A round pocket at a robot's shoulder holds screws and a cable. It needs a lid that technicians can take off often, with no fastener to be seen or lost.

- Seat: a 64 mm bore, 3 mm deep, with a chamfered mouth. Its ledge is a ring between 44 and 64 mm across.
- The cable crosses the pocket and rises 0.2 mm above the ledge; it must not be pinched.
- Damp cloths pass over it daily, so water must stay out.
- The lid turns with the arm in any position and must not fall out.
- It goes in by hand and comes out with a suction cup.
- 200 a year, painted where it shows.

Sealing and holding can be one job: an O-ring on the rim, squeezed in the bore, keeps water out and grips the lid by friction. That asks for a true, round rim, so the cap is turned from 6061-T6 bar. The rim is masked when the rest is painted.

The rim is 63.8 mm across, 0.2 mm under the bore. Its groove is 62 mm at the bottom and 1.5 mm wide. A 1.2 mm ring then has 1.0 mm of room and is squeezed by 17%.

Underneath, the cap is hollowed by 1.3 mm inside a 2 mm rim. Only that rim stands on the ledge, and the cable keeps about 1 mm of air.

The middle rises 1.5 mm above the surrounding disc, as a flat 49 mm across for the suction cup. The outer edge lies 0.5 mm below the disc's face, so a sleeve that brushes past can't lift it.

The part in build123d (millimetres):

```python
"""Shoulder disc cap. Z runs out of the pocket along its axis; the ledge is at z = 14 and the disc's face at z = 17."""

import math
from collections import namedtuple
from dataclasses import dataclass
from build123d import *

FREE_FIT = 0.2
PILOT = 1.5  # depth of every pilot but the brake's
GAP = 1  # between two links
LEAD_IN = 0.3


def broken(profile, size=LEAD_IN):
    """A turned outline of (diameter, z), with a lead-in on every square outside corner; a third value sets that chamfer."""
    points = [Vector(p[0] / 2, p[1]) for p in profile]
    sense = sum(a.cross(b).Z for a, b in zip(points, points[1:] + points[:1]))
    out = []
    for k, p in enumerate(points):
        back, ahead = points[k - 1] - p, points[(k + 1) % len(points)] - p
        c = profile[k][2] if len(profile[k]) > 2 else size
        outside = ahead.cross(back).Z * sense > 0 and abs(back.normalized().dot(ahead.normalized())) < 0.01
        if c and outside and p.X > 0 and min(back.length, ahead.length) > 1.5 * c:
            out += [p + back.normalized() * c, p + ahead.normalized() * c]
        else:
            out.append(p)
    return [(round(2 * p.X, 3), round(p.Y, 3)) for p in out]


def half_section(profile):
    """The sketch that a turned piece is revolved from."""
    with BuildSketch(Plane.XZ) as sketch:
        with BuildLine():
            Polyline([(d / 2, z) for d, z in profile], close=True)
        make_face()
    return sketch.sketch


def spun(profile):
    with BuildPart() as part:
        revolve(half_section(profile))
    return part.part


Bearing = namedtuple("Bearing", "name bore d width grams")
Core = namedtuple("Core", "name bearing tail tube_bore stub tight brake_d brake_h brake_grams screw screw_length circle lead board_d keeper magnet")  # magnet: outside of the motor's encoder ring
SMALL = Core("small", Bearing("6703", 17, 23, 4, 4), Bearing("6700", 10, 15, 4, 1.9), 8, 15, 0.03, 38, 9, 55, 2, 20, 33, 2.5, 41, 10, 26)
Gear = namedtuple("Gear", "cup ratio mean_nm peak_nm grams split")  # split: the depth at which the output bearing meets the circular spline
Brake = namedtuple("Brake", "name nm")  # through the gear it gives about the gear's own peak
CARRIER_H, FILM_T, BOARD_T = 5, 0.5, 1.6
TUBE_GAP = 1.5  # the turning cable tube ends this far short of the fixed board
EFFICIENCY, OVERLOAD = 0.7, 3  # of a reducer; a motor's peak over its lasting torque


@dataclass(frozen=True)
class Drive:
    size: int
    core: Core
    gear: Gear
    holder: Brake
    d: int
    length: int
    flange: int
    bolt: int
    bolt_circle: float
    bolts: int
    out_d: int
    out_bolt: int
    out_circle: int
    out_bolts: int
    stator: int
    stator_bore: int
    rotor_bore: int
    stack: int
    turns: float
    motor_nm: float
    motor_grams: int

    rated = property(lambda j: min(j.gear.mean_nm, round(j.motor_nm * j.gear.ratio * EFFICIENCY, 1)))
    peak = property(lambda j: min(j.gear.peak_nm, round(OVERLOAD * j.rated)))
    teeth_d = property(lambda j: round(j.size * 2.54, 1))
    spigot = property(lambda j: round(j.teeth_d + 4))
    front = property(lambda j: PILOT + GAP + j.bolt)  # the case's front, under the screw heads
    split = property(lambda j: j.gear.split)
    seat = property(lambda j: j.length + 2 * j.flange)  # the face that bears on the link
    housing_d = property(lambda j: j.stator + (4 if j.core is SMALL else 5))
    neck = property(lambda j: j.housing_d + (1 if j.core is SMALL else 2))  # the link's bore round the motor
    stack_top = property(lambda j: j.length + j.core.bearing.width + 1.5 + j.turns)
    wall = property(lambda j: j.stack_top + j.stack + j.turns + 1)
    brake = property(lambda j: j.wall + j.core.bearing.width + 2)
    rings = property(lambda j: j.brake + j.core.brake_h)
    board = property(lambda j: j.rings + CARRIER_H + FILM_T)
    back = property(lambda j: j.board + BOARD_T)
    tube = property(lambda j: j.board - TUBE_GAP)
    dowel = property(lambda j: 3 if j.core is SMALL else 5)
    bolt_length = property(lambda j: 5 * math.ceil((j.seat - j.front + 2 * j.bolt) / 5))


D20 = Drive(20, SMALL, Gear("long cup", 160, 64, 120, 720, 14), Brake("small", 0.6), 70, 42, 3, 3, 64, 12, 46, 4, 34, 6, 50, 35, 26, 12, 4, 0.42, 140)
Barrel = namedtuple("Barrel", "name drive d face top pocket way window")  # face: how far the driven disc lies from the link's middle; top, pocket: of that disc
Way = namedtuple("Way", "d z run")  # the disc's slanting cable hole, its height under the cap's rim, and the height at which the cable crosses the floor
SHOULDER = Barrel("Shoulder", D20, 78, 34, 17, 44, Way(8, 9.3, 12), (4.5, -12.5, 6.5))  # window: half width, and from where to where behind the tapped ring
CAP_SEAT = 3
CAP_GROOVE = (1, 1.5)
CABLE_ROOM = 8  # behind a driver board


def barrel_back(barrel):
    return -barrel.drive.back - CABLE_ROOM


def cap_groove(barrel, kind):
    """The bottom diameter and the middle of a cap's groove."""
    bore, z = (barrel.d - 14, barrel.top - CAP_SEAT + 1.25) if kind == "disc" else (barrel.d - 6, barrel_back(barrel) + 1.5)
    return bore - 2 * CAP_GROOVE[0], z


def groove_cut(d, z):
    low, high = z - CAP_GROOVE[1] / 2, z + CAP_GROOVE[1] / 2
    return spun([(d, low), (d + 4, low), (d + 4, high), (d, high)])


def disc_cap_profile(barrel):
    d, top, low = barrel.d - 14 - FREE_FIT, barrel.top, barrel.top - CAP_SEAT
    return broken([(0, top + 1.5), (d - 15, top + 1.5), (d - 11, top - 0.5), (d, top - 0.5, 0), (d, low, 0.2), (d - 4, low), (d - 4, low + 1.3), (0, low + 1.3)])


barrel = SHOULDER

with BuildPart() as cap:
    revolve(half_section(disc_cap_profile(barrel)))
    add(groove_cut(*cap_groove(barrel, "disc")), mode=Mode.SUBTRACT)

result = cap.part
```
